The drone's pod is two formed ASA halves, 1.3 mm thick, that meet edge to edge on the centre plane. At the stern I need something inside the top seam to join them.

Take y aft from the pod's datum and z up from the ground. The seam runs free between a frame whose rear face is at y 253 and a firewall whose front face is at y 339. The pod's inner face lies at z 334 at y 255, z 314 at y 296 and z 294 at y 337, falling in a gentle S. Across the seam it is nearly flat: 10 mm out it is 0.4 mm lower at the front and 0.7 mm lower at the rear. Two lengthwise webs leave 55 mm between them. The pusher's 45 N of thrust enters the pod here, and the outside reaches 50 °C. We need 100 a year.

Two 1.3 mm edges give a butt joint almost no glue area, so the strip has to lap both halves. I make it 20 mm wide, which puts 10 mm on each side and stays well clear of the webs.

It is vacuum-formed from ASA, like the pod, so it expands with the walls and doesn't peel in the sun. Forming also gives it the S along the seam and the slight crown across it; a flat strip would have to be forced into place and would load the glue. The wall is 1.1 mm, close to the pod's own, so the joint is neither a hinge nor a hard spot.

The outer face follows the pod's inner face with 0.12 mm left for adhesive. It runs from y 255 to y 337, about 2 mm short of frame and firewall, so it never holds the halves off them. The ends are cut square to the slope, and the strip is about 91 mm long.

CAD program (FreeCAD, mm):

```python
"""Crown strip."""

import math
import FreeCAD as App
import Part
from FreeCAD import Vector

SEAM = 0.08  # half the bond line between two skins
POD_ROWS = [
    (-600, 17, 237, 271, 2, 2, 254), (-588, 35, 220, 287, 2.1, 2.1, 253), (-555, 58, 201, 308, 2.4, 2.4, 251), (-495, 77, 186, 329, 2.8, 2.8, 249),
    (-417, 89, 179, 346, 3.2, 3, 249), (-300, 97, 165, 365, 3.6, 3, 251), (-200, 99, 152, 376, 4, 3, 255), (-120, 99, 149, 381, 4, 3, 260),
    (-40, 99, 149, 384, 4, 3.1, 263), (60, 97, 149, 382, 4, 3.2, 262), (165, 90, 149, 366, 4, 3.1, 254), (240, 77, 152, 342, 3.8, 2.8, 247),
    (295, 58, 180, 316, 3, 2.6, 250), (338, 40, 212, 295, 2.6, 2.6, 254), (345, 40, 212, 295, 2.6, 2.6, 254)]
NOSE_Y = POD_ROWS[0][0]
STERN_Y = POD_ROWS[-1][0]
POD_WALL, POD_DRAFT, POD_FIT = 1.3, 1.6, 0.06
SEAM_STRIP, SEAM_STRIP_GAP = (20, 1.1), 0.12  # laps the pod's seam from inside
CROWN_STRIP = (255, 337)


def polar(r, angle):
    return r * math.cos(math.radians(angle)), r * math.sin(math.radians(angle))


def tan(angle):
    return math.tan(math.radians(angle))


def solve(f, lo, hi):
    """Where f changes its sign between lo and hi."""
    rising = f(hi) > f(lo)
    for _ in range(36):
        mid = (lo + hi) / 2
        lo, hi = (lo, mid) if (f(mid) > 0) == rising else (mid, hi)
    return mid


def steps(a, b, count):
    return [a + (b - a) * k / count for k in range(count + 1)]


POD_RATES = [[(v - u) / (b[0] - a[0]) for u, v in zip(a, b)] for a, b in zip(POD_ROWS, POD_ROWS[1:])]
POD_SLOPES = [POD_RATES[0], *([2 * p * q / (p + q) if p * q > 0 else 0 for p, q in zip(a, b)] for a, b in zip(POD_RATES, POD_RATES[1:])), POD_RATES[-1]]
POD_STATIONS = [NOSE_Y, -594, -586, -575, -560, -540, *range(-515, 210, 30), 230, 253, 275, 295, 312, 326, 337, STERN_Y]


def pod_row(y):
    """The pod's sizes at y, on curves that pass through the rows and never overshoot them."""
    k = min(max(sum(row[0] <= y for row in POD_ROWS) - 1, 0), len(POD_ROWS) - 2)
    h = POD_ROWS[k + 1][0] - POD_ROWS[k][0]
    t = (y - POD_ROWS[k][0]) / h
    return [(1 + 2 * t) * (1 - t) ** 2 * a + t * (1 - t) ** 2 * h * p + t * t * (3 - 2 * t) * b + t * t * (t - 1) * h * q
            for a, b, p, q in zip(POD_ROWS[k], POD_ROWS[k + 1], POD_SLOPES[k], POD_SLOPES[k + 1])]


def pod_point(y, angle, inset=0):
    """x and z on the left half at y, from the keel (-90) to the crown (90), that far under the outer face."""
    if inset:
        here, before, after = pod_point(y, angle), pod_point(y, max(angle - 0.1, -90)), pod_point(y, min(angle + 0.1, 90))
        length = math.dist(before, after)
        nx, nz = (after[1] - before[1]) / length, (before[0] - after[0]) / length
        aft = pod_point(y + 0.1, angle)
        depth = inset * math.hypot(1, ((aft[0] - here[0]) * nx + (aft[1] - here[1]) * nz) / 0.1)
        return (here[0] - nx * depth if abs(angle) < 90 else 0), here[1] - nz * depth
    _, half, belly, top, below, above, mid = pod_row(y)
    c, s = polar(1, angle)
    power, high = (above, top - mid) if s > 0 else (below, mid - belly)
    r = (abs(c) ** power + abs(s) ** power) ** (-1 / power)
    return half * r * c, mid + r * s * (high - tan(POD_DRAFT) * half * r * c)


def pod_height(y, x, side, inset=POD_WALL + POD_FIT):
    """z of the crown's side (1) or the keel's (-1) at x."""
    return pod_point(y, side * solve(lambda a: pod_point(y, side * a, inset)[0] - x, 0, 90) if x else 90 * side, inset)[1]


def spline(points):
    curve = Part.BSplineCurve()
    curve.interpolate(Points=[Vector(*p) for p in points], Parameters=[float(k) for k in range(len(points))])
    return curve.toShape()


def point_at(edge, t):
    """The point at the fraction t of the edge's length."""
    return edge.valueAt(edge.getParameterByLength(t * edge.Length))


def pod_side(y, inset=0):
    """The left half of a section, from keel to crown."""
    return spline([(x + SEAM, y, z) for x, z in (pod_point(y, a, inset) for a in steps(-90, 90, 20))])


def between(outer, inner):
    outer_start, outer_end = outer.valueAt(outer.FirstParameter), outer.valueAt(outer.LastParameter)
    inner_start, inner_end = inner.valueAt(inner.FirstParameter), inner.valueAt(inner.LastParameter)
    return Part.Wire([outer, Part.LineSegment(outer_end, inner_end).toShape(),
                      inner, Part.LineSegment(inner_start, outer_start).toShape()])


def seam_line(y, side, inset):
    """The pod's section across its keel (-1) or its crown (1), a little wider than a seam strip."""
    wall, end = pod_side(y, inset), (1 + side) / 2
    half = [point_at(wall, solve(lambda t: point_at(wall, t).x - x, end, end - side / 3)) for x in (0.3 * SEAM_STRIP[0], 0.6 * SEAM_STRIP[0])]
    return spline([*((-p.x, y, p.z) for p in half[::-1]), (0, y, point_at(wall, end).z), *((p.x, y, p.z) for p in half)])


def seam_band(side):
    inset = POD_WALL + SEAM_STRIP_GAP
    sections = [between(seam_line(y, side, inset), seam_line(y, side, inset + SEAM_STRIP[1])) for y in POD_STATIONS]
    return Part.makeLoft(sections, True, False, False, 8)


def seam_chord(ends, side):
    """The middle and the slope of the straight line between a seam strip's ends."""
    front, back = (pod_height(y, 0, side) for y in ends)
    return (0, sum(ends) / 2, (front + back) / 2), math.degrees(math.atan2(back - front, ends[1] - ends[0]))


ends = CROWN_STRIP
side = 1

middle, slope = seam_chord(ends, side)
width, length, height = SEAM_STRIP[0], (ends[1] - ends[0]) / polar(1, slope)[0], 2 * SEAM_STRIP[0]
box = Part.makeBox(width, length, height, Vector(-width / 2, -length / 2, -height / 2))
box.Placement = App.Placement(Vector(*middle), App.Rotation(Vector(1, 0, 0), slope))
strip = seam_band(side).common(box)

result = strip
Part.show(result)
```
